- Front half of the grip between a robot hand's 50 mm outer tube and the bracket that carries two disruptor barrels.
- Datum: tube axis, at the bracket's top face; Z up the tube, Y rearward.
- Bracket: 33 mm high at the tube, below the datum. Its face stands 0.5 mm behind the axis, with M6 threads, 14 mm deep, at x = ±33, mid-height.
- The tube is round in front over its whole length. It ends 25 mm below the datum; under it lies only the 49 mm flange of a plastic bush. Above the bracket its front is free for at least 40 mm.
- Load: two barrels of 1.5 kg with stair shocks of 10 g, about 300 N in any direction. Recoil acts along the tube as well; its size is still to be measured.
- Outdoors; 60 a year.

I count on friction alone to hold the bracket, so the part is a stiff cap drawn up by the two M6 screws. At 5 kN each they press with 10 kN; with friction of 0.15 on both sides of the tube that holds about 3 kN, ten times the shock load. What recoil asks is to be tested.

It is milled from aluminium 6061-T6 plate and anodised. The cap is 82 mm wide and, like the bracket, 33 mm high. Its face stops 0.5 mm short of the axis, so a 1 mm gap stays open and the screws squeeze the tube, not the bracket. Their heads are sunk 20 mm, with 12.5 mm of metal under them.

Above the cap a half collar, 65 mm across, runs another 33 mm up the tube. The cap itself bears on only 25 mm, as the tube ends there; the collar makes that 58 mm on the tube's front when the barrels rock. The collar has no screw of its own: an M6 x 6 button screw in a spot face 0.8 mm deep would end 0.7 mm short of the tube and hold nothing.

The model, in build123d:

```python
"""Lower clamp."""

from math import acos, sin, tan
from build123d import *

X, Y, Z = Vector(1, 0, 0), Vector(0, 1, 0), Vector(0, 0, 1)
CENTRE = [(0, 0)]
CLEAR = {3: 3.4, 4: 4.5, 5: 5.5, 6: 6.6, 8: 9, 10: 11}  # ISO 273, medium
HEAD = {3: 5.5, 4: 7, 5: 8.5, 6: 10, 8: 13, 10: 16}  # ISO 4762


def grid(us, vs):
    return [(u, v) for u in us for v in vs]


def spot(origin, z=Z, x=None):
    """A place whose Z, and X if given, point the given ways."""
    return Plane(origin, x_dir=x if x is not None else Y if abs(z.X) > 0.9 else X, z_dir=z).location


def on(way, level, points=CENTRE):
    """Places on the face that looks along way and lies at level; the points give the other two coordinates."""
    k = [abs(c) for c in way].index(1)
    return [spot((*p[:k], level, *p[k:]), way) for p in points]


CLAMP_H = 33
GUIDE_D = 50
CLAMP_SCREW_X, CAP_DEPTH, CAP_COLLAR = (-33, 33), 33, 65
CUT = Mode.SUBTRACT


def outline(*corners):
    """A polygon; a third number rounds that corner."""
    if sum(a[0] * b[1] - a[1] * b[0] for a, b in zip(corners, corners[1:] + corners[:1])) < 0:
        corners = corners[::-1]
    points, ends, edges = [Vector(*c[:2]) for c in corners], [], []
    for k, (point, corner) in enumerate(zip(points, corners)):
        ends.append((point, point))
        if len(corner) > 2 and corner[2]:
            back, ahead = (points[k - 1] - point).normalized(), (points[(k + 1) % len(points)] - point).normalized()
            half = acos(back.dot(ahead)) / 2
            ends[-1] = point + back * (corner[2] / tan(half)), point + ahead * (corner[2] / tan(half))
            edges.append(Edge.make_three_point_arc(ends[-1][0], point + (back + ahead).normalized() * (corner[2] / sin(half) - corner[2]), ends[-1][1]))
    edges += [Edge.make_line(a, b) for (_, a), (b, _) in zip(ends, ends[1:] + ends[:1]) if a != b]
    return Face(Wire(edges))


def rect(u0, u1, v0, v1, radius=0):
    return outline((u0, v0, radius), (u1, v0, radius), (u1, v1, radius), (u0, v1, radius))


def discs(diameter, points=CENTRE):
    with BuildSketch() as sketch:
        with Locations(*points):
            Circle(diameter / 2)
    return sketch.sketch


def pad(sketch, start, end, axis=Z, mode=Mode.ADD):
    """Extrudes a sketch along an axis; the sketch is drawn in the other two coordinates."""
    plane = Plane.YZ.offset(start) if axis is X else Plane.XZ.offset(-start) if axis is Y else Plane.XY.offset(start)
    extrude(plane * sketch, amount=end - start, dir=axis, mode=mode)


def stepped_holes(places, *steps):
    """Cuts a hole of (diameter, depth) corners at each place."""
    section = outline((0, 0), *[(diameter / 2, -depth) for diameter, depth in steps], (0, -steps[-1][1]))
    with Locations(*places):
        add(Solid.revolve(Plane.XZ * section, 360, Axis.Z), mode=CUT)


def holes(places, diameter, depth, lead_in=0):
    stepped_holes(places, (diameter + 2 * lead_in, 0), (diameter, lead_in), (diameter, depth))


def counterbored(places, size, depth, sink):
    stepped_holes(places, (HEAD[size] + 1, 0), (HEAD[size] + 1, sink), (CLEAR[size], sink), (CLEAR[size], depth))


def tube_cap():
    pad(outline((-41, -0.5), (41, -0.5), (41, -CAP_DEPTH, 2), (-41, -CAP_DEPTH, 2)), -CLAMP_H, 0)


with BuildPart() as piece:
    tube_cap()
    pad(discs(CAP_COLLAR), 0, CLAMP_H)
    pad(rect(-44, 44, -0.5, 44), 0, CLAMP_H, mode=CUT)
    holes(on(Z, CLAMP_H), GUIDE_D, 2 * CLAMP_H)
    counterbored(on(-Y, -CAP_DEPTH, grid(CLAMP_SCREW_X, (-CLAMP_H / 2,))), 6, CAP_DEPTH, 20)

result = piece.part
```
